Three leaf springs drive the belt pulley of a mower clutch. This part fastens the end of one spring to the pulley's floor, together with the flange of a bearing cup behind it.
- Stack: spring 0.76 mm, floor 2.28 mm and flange 3.04 mm, all with 5.2 mm holes.
- The spring pulls sideways with up to 1,050 N.
- It is put in from the spring's side, through a 9 mm hole in a disc. That disc later moves close by, and comes as near as 2.9 mm to the spring's face.
- On the far side the flange's edge is 5.5 mm from the hole's centre.
- It must never loosen, and gets wet grass and hosing.
- 180,000 a year, three to a clutch.

A permanent joint through three sheets, 180,000 times a year, suits a rivet headed cold from soft steel wire and zinc plated against the wet.

The 5 mm shank has 19.6 mm², so 1,050 N shears it at 54 MPa. The grip is 0.76 + 2.28 + 3.04 = 6.08 mm.

The head must pass the 9 mm hole, so it is 8 mm across, with 0.5 mm to spare all round. At 1.6 mm high it stays 1.3 mm clear of the moving disc. It still covers the 5.2 mm hole by 1.4 mm on every side.

The tail is upset to 7 mm across and 2.1 mm high, and lies wholly on the flange, 2 mm inside its edge. It takes 2.1 x (7 / 5)² = 4.1 mm of shank beyond the grip. That is less than one diameter, so it upsets without buckling.

The part in build123d (millimetres):

```python
"""Pulley rivet."""

from build123d import *

SPRING_T = 0.76
RIVET_D = 5
TAIL = (7, 2.1)
RIVET_HEAD_D = 8
RIVET_HEAD_H = 1.6
PULLEY_T = 2.28
CUP_T = 3.04


def outline(*corners):
    """A half section through the corners (r, z), in the XZ plane."""
    with BuildSketch(Plane.XZ) as cut:
        Polygon(*corners, align=None)
    return cut.sketch


upset = True
head = [(RIVET_HEAD_D / 2, -RIVET_HEAD_H), (RIVET_HEAD_D / 2, 0), (RIVET_D / 2, 0)]
grip = SPRING_T + PULLEY_T + CUP_T
upset = upset
tail_size = TAIL

r, (d, h) = RIVET_D / 2, tail_size
tail = [(r, grip), (d / 2, grip), (d / 2, grip + h)] if upset else [(r, grip + h * (d / RIVET_D) ** 2)]
with BuildPart() as rivet:
    revolve(outline((0, head[0][1]), *head, *tail, (0, tail[-1][1])))
    ends = rivet.edges().filter_by(GeomType.CIRCLE).group_by(Axis.Z)
    fillet(ends[0] + ends[-1], 0.3)

result = rivet.part
```
